- Houses a check valve that keeps pumped liquid out of an air control unit; it also carries that unit. 1,000 a year.
- Datum: centre of the air bore, on the rear face, z up. The front face is 64 mm ahead.
- Rear: a flat plate with a 30 mm air bore at (0, 0), pilot air at (18, -30), and M8 threads at (±34, ±23).
- Front: the unit's 16 mm air outlet at (0, -59), pilot air at (12, -30), and four M8 bolts at (±35, -9) and (±35, -59). The unit weighs about 10 kg, centred 73 mm further forward.
- Inside: an upright poppet with a 26 mm head and 45 degree face, lifting 8 mm from a 20 mm throat. A screwed cap above holds its spring and guides its stem.
- Pilot air passes straight through, separate from the valve.
- 8.6 bar; outdoor washing.

Everything inside is a straight bore from a flat face, so I mill the body from 6061 bar and anodise it: a block 89 x 64 x 114 mm.

Air enters low at the front, turns up through the 20 mm throat, lifts the poppet and leaves to the rear through a 22 mm hole. The seat is a 45 degree cone 21 mm below the datum. One bore from the top, 31.5 mm wide, makes the poppet's chamber, and its mouth takes an M33 x 1.5 cap. No cross hole needs a plug.

Pilot air has its own 4 mm hole from face to face. O-ring recesses 1.5 mm deep, for 2 mm cord, seal both faces with 25% squeeze. The pilot recesses are centred at x = 15, so that one ring encloses the holes at 18 and at 12.

The unit's bolts go into threads 16 mm deep. Its weight pulls the upper pair with only 98 × 73 / 50 / 2 = 72 N each. The rear screws pass through, with their heads sunk below the front face.

The part in OpenSCAD (millimetres):

```openscad
// Check body. The origin is 32 mm ahead of the brief's datum, midway between the faces; the front faces -Y.

$fn = 96;
eps = 0.01;

function corners(a, b) = [[a, b], [-a, b], [-a, -b], [a, -b]];

GROOVE_W = 3;  // face groove for a 2 mm cord
GROOVE_DEPTH = 1.5;
AXIS_Z = 351;
SIGNAL_D = 4;
GASKET_PORTS = corners(18, 30);
PILOT_FEED = GASKET_PORTS[3];
ADAPTER_W = 89;
FEED_RING = [15, PILOT_FEED[1]];
CHECK_L = 64;
CHECK_TOP = 35;
CHECK_BOTTOM = -79;
CHECK_SCREWS = corners(34, 23);
CHECK_SEAT_Z = -21;
CHECK_THREAD = 33;
THROAT_D = 20;      // throat
THROAT_CONE = 1.5;  // width of its seat cone
LINK_D = 16;        // air inlet
LINK_Z = 292;       // its height, where the datum's is AXIS_Z
BLOCK_Z = 277;
INLET_Z = 317;
INLET_H = INLET_Z - BLOCK_Z;
MOUNT = [35, 25];
MOUNT_BOLTS = [for (p = corners(MOUNT[0], MOUNT[1])) [p[0], INLET_H + p[1]]];

CHECK_RINGS = [[-CHECK_L / 2, LINK_Z - AXIS_Z, 20], [CHECK_L / 2, 0, 34]];  // face, height, bore of the O-ring

thread_r = CHECK_THREAD / 2;
bore_r = (CHECK_THREAD - 1.5) / 2;
groove_r = (CHECK_THREAD + 5.2) / 2;
throat_r = THROAT_D / 2;
throat_bottom = LINK_Z - AXIS_Z - 9;

mount_points = [for (p = MOUNT_BOLTS) [p[0], p[1] + BLOCK_Z - AXIS_Z]];

// Holes into the front and back faces, at p = [x, z]
module front_hole(p, d, depth) {
    translate([p[0], -CHECK_L / 2 - eps, p[1]])
        rotate([-90, 0, 0])
            cylinder(d = d, h = depth + eps);
}

module back_hole(p, d, depth) {
    mirror([0, 1, 0]) front_hole(p, d, depth);
}

module ring_groove(bore) {
    rotate([90, 0, 0])
        linear_extrude(height = 2 * GROOVE_DEPTH, center = true)
            difference() {
                circle(d = bore + 2 + GROOVE_W);
                circle(d = bore + 2 - GROOVE_W);
            }
}

module poppet_room() {
    rotate_extrude()
        polygon([
            [0, CHECK_TOP + eps],
            [groove_r, CHECK_TOP + eps],
            [groove_r, CHECK_TOP - GROOVE_DEPTH],
            [thread_r, CHECK_TOP - GROOVE_DEPTH],
            [thread_r, CHECK_TOP - 18],
            [bore_r, CHECK_TOP - 18],
            [bore_r, CHECK_SEAT_Z],
            [throat_r + THROAT_CONE, CHECK_SEAT_Z],
            [throat_r, CHECK_SEAT_Z - THROAT_CONE],
            [throat_r, throat_bottom],
            [0, throat_bottom],
        ]);
}

difference() {
    translate([-ADAPTER_W / 2, -CHECK_L / 2, CHECK_BOTTOM])
        cube([ADAPTER_W, CHECK_L, CHECK_TOP - CHECK_BOTTOM]);

    // O-ring grooves
    for (ring = CHECK_RINGS)
        translate([0, ring[0], ring[1]]) ring_groove(ring[2]);

    // Cap thread, poppet bore, seat cone and throat
    poppet_room();

    // Ports and the pilot feed's rings
    front_hole([0, LINK_Z - AXIS_Z], LINK_D, CHECK_L / 2 - 2);
    back_hole([0, 0], 22, CHECK_L / 2 - 6);
    front_hole(PILOT_FEED, SIGNAL_D, CHECK_L + eps);
    front_hole(FEED_RING, 15, GROOVE_DEPTH);
    back_hole(FEED_RING, 15, GROOVE_DEPTH);

    // Screws, and M8 threads for the mount
    for (p = CHECK_SCREWS) {
        front_hole(p, 9, CHECK_L + eps);
        front_hole(p, 14, 11);
    }
    for (p = mount_points) {
        front_hole(p, 8 - 1.25, 16 + 2.5 * 1.25);
        front_hole(p, 8, 16);
    }
}
```
